- Hand lever that locks a folding drone arm open. It carries a roller that rides over a sprung dome on the arm and pulls the joint shut.
- Datum: pivot pin axis; x out along the arm, y along the pin, z away from the arm's tube.
- Pivot: 6 mm pin through a lug 6.8 mm wide, with a 0.5 mm spring washer each side.
- Roller: 10 mm across, 17 mm long, on a pressed-in 5 mm pin 24 mm long, at x = 38. The dome's lug, 16.6 mm wide, must pass between the lever's sides.
- Catch at x = 74, 12 mm long: a 3 mm wide post stops the lever at z = 1; a hook closes over it at z = 4.2, from y = −9.4 in to −7.8.
- Opening: 45°, stopped by a round wall that lies under the pivot, its top at about z = −7.
- Load: 870 N shut, 1,060 N in passing centre.
- Gloved hands, at most 80 N; chemical mist.
- 12,000 a year.

At 12,000 a year, a forked lever with a hollow grip suits die casting. I use A380, tumble and paint it, then ream both pin holes in one jig, so that they stay parallel and free of paint.

The fork is 8.4 mm wide at the pivot, and 17.4 mm at the roller, so that the dome's lug passes. At the pivot, the lug and the two washers pressed flat take 7.8 mm. A fork of just that width would leave nothing for paint and casting tolerance, and the lever might jam. The other 0.6 mm gives each washer 0.8 mm to spring in. Its sides are 3.7 mm thick at the roller. Passing centre, each takes 530 N over about 21 mm² beside the roller pin: 25 MPa. A hand's 80 N at the lever's end bends them too. The worst place is just inside the roller's boss, where they are 8 mm high: 2.2 N m on each side gives 59 MPa, and the pull 18 MPa. Together that is 77 MPa, about half of A380's yield strength of 160 MPa. The roller pin's hole is reamed to 4.98 mm for the press fit.

The lever reaches 100 mm from its pivot, which I estimate keeps the closing force near 65 N, to be tested. The grip is 18 mm wide and hollow underneath, with a 3 mm skin. The catch's post enters the hollow and meets the skin, and the hook closes just above it. Thumb ribs mark the end. The rounded heel behind the pivot meets the wall at 45°.

The part in CadQuery (millimetres):

```python
"""Latch. A lever whose fork is pinned to a lug. Its roller climbs the sprung dome on the arm, and stops 6 degrees past centre."""

import math
import cadquery as cq

LATCH_EYE = 6.5
LATCH_L = 100
LATCH_W = 24.8
LATCH_T = 8
GRIP_W = 18
GRIP_T = 3
LUG_T = 6.8
LATCH_HEEL = 4.8
LATCH_PIN_D = 6
FORK_PLAY = 0.8
WAVE_ROOM = 0.8  # for a washer 0.5 thick, so that it can spring
ROLLER_AT = 38
ROLLER_D = 10
DOWEL_D = 5
DOWEL_HOLE_D = DOWEL_D - 0.02  # the roller's m6 pin is pressed in
ANVIL_LUG_T = 16.6


def rectangle(x0, x1, y0, y1, r=0):
    return [(x0, y0, r), (x1, y0, r), (x1, y1, r), (x0, y1, r)]


def corners(points):
    """Each corner (x, y, radius) of a closed outline, with the ways to the one before and the one after."""
    at = [cq.Vector(p[0], p[1], 0) for p in points]
    for k, p in enumerate(points):
        yield at[k], (at[k - 1] - at[k]).normalized(), (at[(k + 1) % len(at)] - at[k]).normalized(), p[2] if len(p) > 2 else 0


def inset(points, by):
    """A counter-clockwise outline moved inward."""
    moved = []
    for at, back, on, r in corners(points):
        turn = on.cross(back).z
        at = at + (back + on) * (by / turn)
        moved.append((at.x, at.y, r and max(r - math.copysign(1, turn) * by, 0.5)))
    return moved


def plan(points, z):
    """A wire from corners (x, y, radius), at a height."""
    up = cq.Vector(0, 0, z)
    arcs = []
    for at, back, ahead, r in corners(points):
        half = back.getAngle(ahead) / 2
        reach = r / math.tan(half)
        middle = at + (back + ahead).normalized() * (r / math.sin(half) - r)
        arcs.append((at + back * reach + up, middle + up, at + ahead * reach + up, r))
    edges = []
    for (start, middle, end, r), following in zip(arcs, arcs[1:] + arcs[:1]):
        if r:
            edges.append(cq.Edge.makeThreePointArc(start, middle, end))
        if (following[0] - end).Length > 1e-6:
            edges.append(cq.Edge.makeLine(end, following[0]))
    return cq.Wire.assembleEdges(edges)


def slab(points, z0, z1, draft):
    """The outline at z0, drawn to z1 and narrowing by the draft."""
    far = inset(points, abs(z1 - z0) * math.tan(math.radians(draft)))
    return cq.Workplane(obj=cq.Solid.makeLoft([plan(points, z0), plan(far, z1)], True))


bar, w, grip = ROLLER_AT + ROLLER_D / 2 + 1, LATCH_W / 2, GRIP_W / 2
narrow, wide = LUG_T / 2 + WAVE_ROOM, (ANVIL_LUG_T + FORK_PLAY) / 2
half = [(LATCH_L, grip, 3), (bar + 14, grip, 8), (bar + 3, w, 8), (-12, w), (-12, narrow), (LATCH_EYE, narrow), (LATCH_EYE + 3, wide), (bar, wide, 0.8)]
face = [*half, *((x, -y, *rest) for x, y, *rest in reversed(half))]

x0, x1 = -LATCH_HEEL - LATCH_T / 2, LATCH_L + 10
side = (
    cq.Workplane("XZ")
    .moveTo((x0 + x1) / 2, 0)
    .slot2D(x1 - x0, LATCH_T)
    .extrude(w + 1, both=True)
)
for x, d in ((0, 2 * LATCH_EYE), (ROLLER_AT, ROLLER_D + 1)):
    side = side.union(cq.Workplane("XZ").moveTo(x, 0).circle(d / 2).extrude(w + 1, both=True))

latch = slab(face, 0, -8, 1.5).union(slab(face, 0, 8, 1.5)).intersect(side)
latch = latch.cut(slab(rectangle(bar + 6, LATCH_L - GRIP_T, GRIP_T - grip, grip - GRIP_T, 2), -LATCH_T / 2, LATCH_T / 2 - GRIP_T, 3))
for x in (LATCH_L - 15, LATCH_L - 10, LATCH_L - 5):  # thumb ribs
    latch = latch.union(slab(rectangle(x, x + 2.6, -6, 6, 1), 2, LATCH_T / 2 + 1, 10))
for x, d in ((0, LATCH_PIN_D), (ROLLER_AT, DOWEL_HOLE_D)):
    latch = latch.cut(cq.Workplane("XZ").moveTo(x, 0).circle(d / 2).extrude(w + 1, both=True))

result = latch
```
